The dust bin of a robot vacuum has a side door that also carries the filter. The fan keeps the bin under suction, so any leak round the door draws in air that should come from the floor, and weakens the pick-up. The joint needs a seal.

Take the doorway's lower front corner as datum. The doorway is 96 mm long and 45 high, with 2 mm corners. When the door is latched, its flat inner face stands 1.0 mm from the bin's flat face. Both faces are ABS. The usable land round the doorway is narrowest along the lower edge, at 3.9 mm.

The door hinges along its top and latches at one end, so the gap may vary by a few tenths. Owners open it weekly and rinse the bin under the tap. The seal must stay with the door. We fit 60,000 a year.

A soft, flat frame is enough, because both faces are flat and the door closes almost square onto them. Closed-cell foam does not soak up rinse water, and an adhesive back keeps it on the door. It is cut from sheet with a steel-rule die, which needs no mould.

The foam is 1.5 mm thick and is squeezed to 1.0, a third of its thickness. If the unlatched end stands 0.3 mm further off, it is still squeezed by 0.2.

The opening matches the doorway, 96 x 45 mm with 2 mm corners, so no foam hangs into the dust. The frame is 3.4 mm wide, 102.8 x 51.8 outside. That leaves 0.5 mm of the narrowest land for error in sticking it on. A wider frame would hang over the edge, where it could catch and peel.

The model, in build123d:

```python
"""Door seal, lying flat with its adhesive face on z = 0. x runs rearward and y up; the doorway's lower front corner is at x = 38, y = 20.5."""

from build123d import *

DRAFT = 1
DOORWAY = (38, 134, 20.5, 65.5)


def rect(x0, x1, y0, y1, r=0):
    with BuildSketch() as outline:
        with Locations(((x0 + x1) / 2, (y0 + y1) / 2)):
            RectangleRounded(abs(x1 - x0), abs(y1 - y0), r) if r else Rectangle(abs(x1 - x0), abs(y1 - y0))
    return outline.sketch


def prism(outline, start, end, taper=DRAFT, along="Z"):
    """The outline, true at start, drawn to end; its sides lean in by taper. Outlines along X are (y, z), along Y (x, z)."""
    plane, way = {"X": (Plane.YZ, 1), "Y": (Plane.XZ, -1), "Z": (Plane.XY, 1)}[along]
    solids = []
    for face in outline.faces():
        solid = Solid.extrude(face, (0, 0, way * (end - start)))
        if taper:
            sides = [f for f in solid.faces() if abs(f.normal_at().Z) < 0.5]
            solid = solid.draft(sides, Plane((0, 0, 0), z_dir=(0, 0, way * (end - start))), taper)
        solids.append(solid.moved(plane.offset(way * start).location))
    return solids


def pad(outline, start, end, taper=DRAFT, along="Z"):
    add(prism(outline, start, end, taper, along))


def flat(outline, thickness):
    with BuildPart() as sheet:
        pad(outline, 0, thickness, 0)
    return sheet.part


y0, y1, z0, z1 = DOORWAY

result = flat(rect(y0 - 3.4, y1 + 3.4, z0 - 3.4, z1 + 3.4, 2) - rect(*DOORWAY, 2), 1.5)
```
